The vertical axis of a gantry ends in this slider, which carries a 5 kg tool. Datum: tool's middle x = 0 (x down), module's middle y = 0, module's underside z = 0.

- Tool face at z = 55: M5 at (±26, ±21), 4 mm dowels at (0, ±21).
- Two guide blocks, 27 wide, tops at z = 19, at x = 4 and 39.7; M3 on 15 (x) × 20. Their rail is 12 wide, with its top at z = 14.
- Ball nut on z = 26, entering at x = -42: body 22 × 28, M3 on a 29 circle at 30° to y. Screw 12 across. Peak thrust 537 N. It needs grease from outside, through a port on its +z side at x = -18.5.
- It passes between lips 26 apart (z = 38 to 42), in a channel 37 wide.
- A cover band 31 wide must pass over it, under a cap held by M3 at (±13, ±21), z = 50.
- Sensor flag: M3 at x = ±6, z = 45.5, on y = -25.5.
- Lower bumpers meet it at x = 56.
- 200 a year, indoors.

Everything but the ends and the blocks' seat runs straight along the travel, so I saw 98 mm from a 6063-T6 extrusion and mill the rest.

The body lies under the lips. A neck 24 mm wide passes between them with 1 mm each side, and wings spread out above. The band runs over a 5 mm crown between the wings. Only six pads are left standing, to z = 55, so the tool bears on them through windows in the cap.

The nut sits in a bored seat at the upper end. Behind it the underside is milled to z = 19 for the two blocks, with a shoulder at y = 13.5 that sets them straight. A slot 13 mm wide clears the screw by 0.5 each side, and by as much the rail, which stands 1 mm into it at the nut's end. The blocks' screws go down wells from above, since nothing else gives a key access.

Grease enters at a nipple thread in the +y wing, and runs inward and down to the nut.

The part in CadQuery (millimetres):

```python
"""Z carriage. UP and DOWN here run along z, and UP is toward the tool; on the machine it is x that points down."""

import math
import cadquery as cq

BOTH = (-1, 1)
PITCH = 0.5  # ISO metric coarse, M3
CLEARANCE = 3.4
COUNTERBORE = 6
DRILL_POINT = 118
SHORT_TAP = 8  # depth of thread for the M3 screws of sensors, flags and tray
LEAD_IN = 0.5  # chamfer at the mouth of each seat

# miniature 12, standard
block_wide = 27
block_holes = (15, 20)
block_top = 6 + 13
blocks = (4, 39.7)

mouth, height, band = 13, 42, 15.5
under = [(0, 33), (6.5, 33), (6.5, 13), (17.5, 13)]
flank, crown = 17.5, 21
start, end = -42, 56
wing = (32, 25.5)
top = 55
pad, pad_row, pads = (10, 9), 21, (-26, 26)
dowel = 4
cap_screws = 13
axis = 26
nut = (22, 28)
nut_flange, nut_circle, nut_screw = 6, 29, (3, 12)
nipple = (-18.5, 0)

LIP = 4
WING_GAP, WING_THICK, CROWN_THICK, CROWN_CORNER = 1, 7, 5, 3.5  # the carriage passes the lips and the band by the gap
SEAT_RELIEF = 11
NIPPLE_THREAD, NIPPLE_STUD = 3, 4
PAD_CORNER = 1.5
NUT_SCREW_ANGLE = 30
DOWEL_LENGTH = 10
FLAG_SCREWS = 12

carriage_base = block_top + 8 - 3.5 + 0.5  # The face that the heads of the blocks' screws bear on.
wing_under = height + WING_GAP
wing_top = wing_under + WING_THICK
crown_top = wing_under + CROWN_THICK
crown_middle = wing_under + CROWN_THICK / 2
nose_top = height - 2  # To this height the carriage is cut down beyond its crown, where the band comes down onto the lips.
wide = 2 * wing[1]


def mirrored(half):
    """A whole outline from one half."""
    return half + [(-y, z) for y, z in reversed(half) if y]


def drill(d, depth):
    """What a drill takes away, down from its mouth. depth is that of the full diameter."""
    r = d / 2
    point = r / math.tan(math.radians(DRILL_POINT / 2))
    return (
        cq.Workplane("XZ")
        .polyline([(0, 0), (r, 0), (r, -depth), (0, -depth - point)])
        .close()
        .revolve(360, (0, 0, 0), (0, 1, 0))
    )


def blind_hole(d, depth, core, drilled):
    """A reamed or tapped hole, with its drill running on."""
    return cq.Workplane("XY").circle(d / 2).extrude(-depth).union(drill(core, drilled)).val()


def tapped(screw, depth):
    return blind_hole(screw, depth, screw - PITCH, depth + 3 * PITCH)


# Its body runs under the lips, its neck between them, and its wings come up on either side of the band.
neck, chin, inner = mouth - WING_GAP, height - LIP - WING_GAP, band + WING_GAP
section = mirrored(
    under
    + [(flank, chin), (neck, chin), (neck, wing_under), (wing[1], wing_under),
       (wing[1], wing_top), (inner, wing_top), (inner, crown_top), (0, crown_top)]
)
body = cq.Workplane("YZ", origin=(start, 0, 0)).polyline(section).close().extrude(end - start)

# wings and crown end under the slider cap
wing_ends = (
    cq.Workplane("XY", origin=(0, 0, nose_top))
    .pushPoints([(s * (wing[0] + end / 2), 0) for s in BOTH])
    .rect(end, wide)
    .extrude(top)
)
crown_ends = (
    cq.Workplane("XY", origin=(0, 0, nose_top))
    .pushPoints([(s * (crown + end / 2), 0) for s in BOTH])
    .rect(end, 2 * inner)
    .extrude(top)
    .edges("|Z")
    .fillet(CROWN_CORNER)
)
body = body.cut(wing_ends).cut(crown_ends)

# the pads are left standing
standing = (
    cq.Workplane("XY", origin=(0, 0, wing_top))
    .pushPoints([(x, s * pad_row) for x in (0, *pads) for s in BOTH])
    .rect(*pad)
    .extrude(top - wing_top)
    .edges("|Z")
    .fillet(PAD_CORNER)
)
body = body.union(standing)

# seat and shoulder of the blocks, behind the nut
seat_start, shoulder = start + nut[1], block_wide / 2
body = body.cut(
    cq.Workplane("XY")
    .box(end - start, wide, block_top, centered=False)
    .translate((seat_start, shoulder - wide, 0))
).cut(
    cq.Workplane("XY")
    .box(SEAT_RELIEF, wide, block_top, centered=(False, True, False))
    .translate((seat_start, shoulder, 0))
)

# the blocks' screws lie in wells
wells = [(at + a * block_holes[0] / 2, b * block_holes[1] / 2) for at in blocks for a in BOTH for b in BOTH]
body = (
    body.copyWorkplane(cq.Workplane("XY", origin=(0, 0, crown_top)))
    .pushPoints(wells)
    .cboreHole(CLEARANCE, COUNTERBORE, crown_top - carriage_base, crown_top - block_top)
)

# pads, dowels and cap
body = (
    body.copyWorkplane(cq.Workplane("XY", origin=(0, 0, top)))
    .pushPoints([(x, s * pad_row) for x in pads for s in BOTH])
    .hole(5, top - wing_under)
)
dowel_hole = blind_hole(dowel, DOWEL_LENGTH / 2, dowel - 0.2, DOWEL_LENGTH / 2 + 1)
body = (
    body.copyWorkplane(cq.Workplane("XY", origin=(0, 0, top)))
    .pushPoints([(0, s * pad_row) for s in BOTH])
    .cutEach(lambda loc: dowel_hole.moved(loc), True)
)
body = (
    body.copyWorkplane(cq.Workplane("XY", origin=(0, 0, wing_top)))
    .rarray(2 * cap_screws, 2 * pad_row, 2, 2)
    .hole(3, WING_THICK)
)

# flag
flag_hole = tapped(3, SHORT_TAP)
body = (
    body.copyWorkplane(cq.Workplane("XZ", origin=(0, -wing[1], crown_middle)))
    .pushPoints([(s * FLAG_SCREWS / 2, 0) for s in BOTH])
    .cutEach(lambda loc: flag_hole.moved(loc), True)
)

# The nut's seat and screws
r = nut[0] / 2
nut_seat = (
    cq.Workplane("XY", origin=(start, 0, axis))
    .polyline([(0, 0), (0, r + LEAD_IN), (LEAD_IN, r), (nut[1], r), (nut[1], 0)])
    .close()
    .revolve(360, (0, 0, 0), (1, 0, 0))
)
angle = math.radians(NUT_SCREW_ANGLE)
nut_hole = tapped(nut_screw[0], nut_screw[1] - nut_flange + 1.5)
body = (
    body.cut(nut_seat)
    .copyWorkplane(cq.Workplane("ZY", origin=(start, 0, axis)))
    .rarray(nut_circle * math.sin(angle), nut_circle * math.cos(angle), 2, 2)
    .cutEach(lambda loc: nut_hole.moved(loc), True)
)

# the way that grease takes from the nipple to the nut's port
way, roof = NIPPLE_THREAD - PITCH, under[0][1]
nipple_plane = cq.Workplane("ZX", origin=(nipple[0], wing[1], crown_middle))
grease = drill(way, crown_middle - roof).val()
body = (
    body.cut(nipple_plane.circle(NIPPLE_THREAD / 2).extrude(-(NIPPLE_STUD + 1)))
    .cut(nipple_plane.circle(way / 2).extrude(-(wing[1] - nipple[1])))
    .copyWorkplane(cq.Workplane("YX", origin=(*nipple, roof)))
    .pushPoints([(0, 0)])
    .cutEach(lambda loc: grease.moved(loc), True)
)

result = body
```
